- While a site robot travels, the head of its concrete vibrator lies in this rest and is lashed to it.
- The rest stands in a 17.5 mm hole in a 3 mm aluminium deck. That hole, at the deck's top, is the datum.
- The head is a 50 mm cylinder lying fore and aft. Its axis passes 58 mm to the left and 203 mm up.
- To take it out, the robot lifts the head 62 mm and then moves it away to the left.
- The rest carries 5.2 kg, with jolts of 3 g in any direction. The head weighs 3.6 kg but lies in it by its rear end, 45 mm along, and the hose behind adds its share.
- Wet concrete, rain, rough handling; a bent one should be cheap to replace.
- We need 20 a year.

One bent rod does the whole job: a post, a cradle and a foot, with no welds. S235 round bar, 16 mm thick, bends cold and is zinc-plated afterwards.

From the foot it rises, turns left under the head on a 32 mm radius, and curls up round the far side. That last bend has a 33 mm centre-line radius, so its inside is 25 mm, exactly the head's own radius. The tip ends 20 mm above the head's axis. Raised by 62 mm, the head passes over the tip with 17 mm to spare. The inner side stays open, and the lashing holds the head there.

The foot is threaded M16 for 48 mm, which clamps the deck between nuts and wide washers. The worst section is the thread just above the upper nut. A 3 g jolt sideways and the weight itself give 153 N × 185 mm + 51 N × 58 mm = 31 N m there, or about 130 MPa, well under the steel's 235 MPa.

The part in CadQuery (millimetres):

```python
"""Poker rest. The origin is the foot's lower end, 24 mm below the deck's top; x looks right and z up."""

import cadquery as cq

HULL_TOP = 342
SHEET = 3
DECK_Z = HULL_TOP + SHEET
CASE_HIGH = 235
TOOL = cq.Plane(origin=(-161, -265, DECK_Z + CASE_HIGH + 43), xDir=(1, 0, 0), normal=(0, 1, 0))      # its y looks down
ROD_PLATE_THICK = 8
ROD_LEN = 62
BUFFER_LEN = 30
POKER_D = 50
HOSE_START = ROD_PLATE_THICK + ROD_LEN + BUFFER_LEN
HOSE_END = (-2, 74, 620)
POKER_DROOP = 0.03

POKER = cq.Plane(
    origin=TOOL.toWorldCoords((HOSE_END[0], HOSE_END[1], HOSE_START + HOSE_END[2])),
    xDir=(1, 0, 0),
    normal=(0, 1, -POKER_DROOP),
)
REST_D = 16
REST_BEND = 32
REST_STATION = 45
CRADLE, CRADLE_R = POKER.toWorldCoords((0, 0, REST_STATION)), (POKER_D + REST_D) / 2
REST_X, REST_FOOT = -105, HULL_TOP - 21
REST_RUNS = [CRADLE.z - CRADLE_R - REST_BEND - REST_FOOT, REST_X - REST_BEND - CRADLE.x, 20]   # straight lengths


def make_poker_rest():
    path = (
        cq.Workplane("XZ")
        .moveTo(0, 0)
        .vLine(REST_RUNS[0])
        .tangentArcPoint((-REST_BEND, REST_BEND))
        .hLine(-REST_RUNS[1])
        .tangentArcPoint((-CRADLE_R, CRADLE_R))
        .vLine(REST_RUNS[2])
    )
    return cq.Workplane("XY").circle(REST_D / 2).sweep(path)


result = make_poker_rest()
```
